A spin coater's wafer chuck lifts off by hand. The hub stays on the shaft, seats and drives the chuck, and throws off liquid that gets past the bowl. We build 150 a year. Heights are from the hub's top face.

- Shaft: 10.02 mm seat with a shoulder at −12; two opposite flats, 9 across, centred at −3, for M3 set screws. An 8 mm nose goes on upwards, with an O-ring centred at +3.5 that seals it to the chuck.
- Chuck: 20 mm foot on the top face, driven by two 2.5 × 10 pins on a 15 mm circle, at 90° to the flats, standing 5 proud.
- Fixed guard tube: 22 outside, 18 inside, top at −7; inside it a floor at −13, outside it a roof that falls outwards from −15.5.
- Bowl's collar: bore 41, top at −7.7.

Top speed is 7,000 rpm, worst torque 0.56 N m. The wafer's seat, on the chuck, must run true within 0.05 mm. Expect photoresist, PGMEA and isopropanol.

The chuck can run no truer than the face it stands on, so bore and top face are turned in one chucking. The 10 mm bore is pressed on the shaft with 0.02 mm interference, which keeps the hub square; two M3 set screws on the flats carry the torque.

Underneath, a groove lets the guard tube reach up inside. Its ceiling is at −6, and it lies between a 15 mm boss and a skirt of 25 mm bore, so the tube has 1.5 mm on both sides and 1 mm above. The skirt hangs to −14, 7 mm below the tube's top, so liquid would have to climb. Being 30 mm across, the hub leaves 5.5 mm to the collar, and spinning flings drops off the skirt.

The pin holes are 5 mm deep in a crown of 6, so they don't open into the groove. Each pin carries 0.56/0.015 = 37 N. 6061 keeps the rotor light; black anodising protects it from the liquids.

The part in CadQuery (millimetres):

```python
"""Hub. Seat and driver of the chuck, pressed on the shaft; its skirt hangs over the guard tube, and is the slinger. Origin: its top face."""

import cadquery as cq

CABINET_H = 240
FOOT_H = 10
BASE_T = 10
FLOOR_Z = FOOT_H + BASE_T
DECK_Z = FLOOR_Z + CABINET_H
HUB_D, HUB_TOP_Z, HUB_EDGE = 30, DECK_Z - 18, 0.8
HUB_WEB = 12
HUB_H = 14
HUB_BORE = 10
HUB_SKIRT_BORE = 25
HUB_LEAD_IN = 0.2
HUB_CROWN_T, HUB_BOSS_D = 6, 15  # under its crown, the guard tube reaches up between boss and skirt
PIN_D, PIN_L, PIN_R, PIN_PROUD = 2.5, 10, 7.5, 5  # the chuck drops over the pins before it meets the O-ring
HUB_SCREW_Z = HUB_TOP_Z - HUB_CROWN_T / 2

DRIVE_PINS = [(0, PIN_R), (0, -PIN_R)]

r, bore, neck, skirt = HUB_D / 2, HUB_BORE / 2, HUB_BOSS_D / 2, HUB_SKIRT_BORE / 2

# the half section (radius, height) of the turned piece
hub = (
    cq.Workplane("XZ")
    .polyline([(bore, 0), (bore, HUB_LEAD_IN - HUB_WEB), (bore + HUB_LEAD_IN, -HUB_WEB), (neck, -HUB_WEB), (neck, -HUB_CROWN_T),
               (skirt, -HUB_CROWN_T), (skirt, -HUB_H), (r, -HUB_H), (r, -HUB_EDGE), (r - HUB_EDGE, 0)])
    .close()
    .revolve(360, (0, 0, 0), (0, 1, 0))
)

pin_holes = cq.Workplane("XY").pushPoints(DRIVE_PINS).circle(PIN_D / 2).extrude(-(PIN_L - PIN_PROUD))
screw_holes = (
    cq.Workplane("YZ", origin=(r, 0, HUB_SCREW_Z - HUB_TOP_Z))
    .circle(3 / 2)
    .extrude(-HUB_D)  # M3, from both sides
)

result = hub.cut(pin_holes).cut(screw_holes)
```
